A pyrometer's lens barrel screws in and out of this front closure. From the closure's rear face, which stops on a 64 mm case, the case's M60 x 1 male thread runs from 5.5 to 13 mm, and a 57 x 1.5 O-ring sits at 1.5 to 3.5 mm in a 58 mm groove. The barrel has a 36.5 mm flange, which must stop at 40.5 mm. Behind it come a 29.92 mm journal, 17 mm long, with a 27 x 1.5 O-ring in a 27.4 mm groove, and an M28 x 1.5 male thread from 20 to 39 mm behind the flange. A 34 mm ring on its tail must stop at 13.5 mm, after 12 mm of travel. Fully out, the barrel's tip is 29.5 mm beyond the flange stop and takes 50 N sideways. The closure is done up to 15 Nm with a strap wrench and must keep out dust and splashes. We need 600 a year.

Everything here is concentric, so it is one turned piece of 6061, anodised black. The case thread and its seal mouth are cut in one chucking. The mouth is 60.4 mm across with a tapered lead-in, which squeezes the 1.5 mm cord to 1.2 mm, or 20%.

The M28 x 1.5 thread fills a 9.5 mm thick wall, whose inner face is the outward stop. Ahead of it a 30 mm bore guides the journal with 0.08 mm of play and squeezes its O-ring by 13%. Thread and bore together hold the barrel at both ends of its travel.

The nose is 35 mm outside, a 2.5 mm wall, and its end face is the inward stop. With the barrel fully out, 50 N acts 47 mm from the nose's root: 2350 Nmm over 1940 mm³ is 1.2 MPa. The 64 mm outside has four shallow grooves and gives the strap its grip.

The part in build123d (millimetres):

```python
"""Front cap."""

from collections import namedtuple
from build123d import *

Groove = namedtuple("Groove", "d start width")
CASE_D = 64
CAP_Y = 139
NOSE_Y = 179.5
GRIP_PITCH, GRIP_W, GRIP_D, GRIPS = 5, 0.6, CASE_D - 0.6, 4
CASE_M = 60
SPIGOT_L = 13
LEAD_IN = 1.5
CAP_L, CAP_FACE, NOSE_D = NOSE_Y - CAP_Y, 23, 35
CAP_FLOOR = SPIGOT_L + 0.5
CAP_MOUTH_D = 60.4
CAP_MOUTH = 6
GUIDE_D = 30
FOCUS_M = 28
CAP_OUT = [(CASE_D, 0, "C", 0.3), (CASE_D, CAP_FACE, "R", 1.5), (NOSE_D, CAP_FACE, "R", 0.5), (NOSE_D, CAP_L, "C", 0.3)]
CAP_IN = [(CAP_MOUTH_D + 1.2, 0), (CAP_MOUTH_D, LEAD_IN), (CAP_MOUTH_D, CAP_MOUTH), (CASE_M, CAP_MOUTH), (CASE_M, CAP_FLOOR),
          (FOCUS_M, CAP_FLOOR), (FOCUS_M, CAP_FACE), (GUIDE_D, CAP_FACE), (GUIDE_D, CAP_L - 1), (GUIDE_D + 0.8, CAP_L)]
CAP_GRIPS = [Groove(GRIP_D, GRIP_PITCH * (i + 1) - GRIP_W / 2, GRIP_W) for i in range(GRIPS)]
CAP_RELIEF = Groove(CAP_MOUTH_D, CAP_FLOOR - 2, 2)


def half_section(outside, inside):
    corners = outside + inside[::-1]
    with BuildSketch() as sketch:
        Polygon(*[(d / 2, z) for d, z, *_ in corners], align=None)
        for d, z, kind, size in (c for c in corners if len(c) == 4):
            (chamfer if kind == "C" else fillet)(sketch.vertices().sort_by_distance((d / 2, z))[0], size)
    return Plane.XZ * sketch.face()


def cut_grooves(*grooves, inside=False):
    for d, z, width in grooves:
        large, small = (d, 0) if inside else (2 * d, d)
        revolve(half_section([(large, z), (large, z + width)], [(small, z), (small, z + width)]), Axis.Z, mode=Mode.SUBTRACT)


with BuildPart() as cap:
    revolve(half_section(CAP_OUT, CAP_IN), Axis.Z)
    cut_grooves(*CAP_GRIPS)
    cut_grooves(CAP_RELIEF, inside=True)

result = cap.part
```
